- Carries the controls on the underside of a prosthetic forearm, where the wearer's other hand reaches them.
- Seat in the forearm shell: a recess 72.5 by 24.5 mm, corners 5.25 mm, 2 mm deep, with a 56 by 19 mm window in its middle. M2 threaded inserts lie 32 mm either side of the centre. The face should be flush.
- Rocker switch: body 19 by 12.7 mm, flange 21 by 15 mm, standing 5.1 mm proud; it snaps in.
- Push button: 12 mm thread, 14 mm flange, nut 14 mm across flats.
- Charging socket: 8 mm thread, 10 mm flange, nut 13 mm across flats.
- Charge lamp: 3 mm, with a 3.8 mm flange behind the panel.
- The arm rests on tables; that must not switch it off.
- Sweat and daily knocks; 120 a year.

The recess fixes a 72 by 24 by 2 mm plate with 0.25 mm play all round. Everything behind it must pass the 56 mm window, so the parts stand in one row: switch 15.5 mm to one side of the centre, button 4.5 mm and socket 20 mm to the other. That leaves 2 mm between the two nuts. The lamp sits off the row, 6.5 mm from the centre line, where the hexagons fall away from each other.

Two ribs guard the rocker. They are 6 mm high, 0.9 mm above its raised end, and 16 mm apart, which just clears the 15 mm flange. Sloped ends and 3 mm rounds let them slide over a table edge.

It is printed in PA12 and dyed black. At 120 a year, a mould for a plate with ribs and five kinds of opening would not pay. Two M2 screws through 2.4 mm holes hold it.

CAD program (CadQuery, mm):

```python
"""Switch panel."""

import cadquery as cq
import math

PANEL = (72, 24, 2)
PANEL_SCREWS, SWITCH_X, BUTTON_X, JACK_X = 64, -15.5, 4.5, 20
SWITCH_CUT = (19.2, 13)
BUTTON_D = 12
JACK_D = 8
LAMP_AT = (12.5, 6.5)
LAMP_D = 3
GUARD, GUARD_APART = (27, 2, 6), 16  # two ribs that keep a table off the rocker

panel = (
    cq.Workplane("XY")
    .rect(*PANEL[:2])
    .extrude(-PANEL[2])
    .edges("|Z")
    .fillet(5)
    .pushPoints([(SWITCH_X, 0)])
    .rect(*SWITCH_CUT)
    .cutThruAll()
    .pushPoints([(BUTTON_X, 0)])
    .hole(BUTTON_D + 0.2)
    .pushPoints([(JACK_X, 0)])
    .hole(JACK_D + 0.2)
    .pushPoints([LAMP_AT])
    .hole(LAMP_D + 0.2)
    .pushPoints([(s * PANEL_SCREWS / 2, 0) for s in (-1, 1)])
    .hole(2.4)
)

long, thick, high = GUARD
top = long - 2 * high / math.tan(math.radians(70))
for s in (-1, 1):
    rib = (
        cq.Workplane("XZ", origin=(SWITCH_X, s * (GUARD_APART + thick) / 2, 0))
        .polyline([(-long / 2, 0), (long / 2, 0), (top / 2, high), (-top / 2, high)])
        .close()
        .extrude(thick / 2, both=True)
        .edges("|Y")
        .edges(">Z")
        .fillet(3)
    )
    panel = panel.union(rib)

result = panel
```
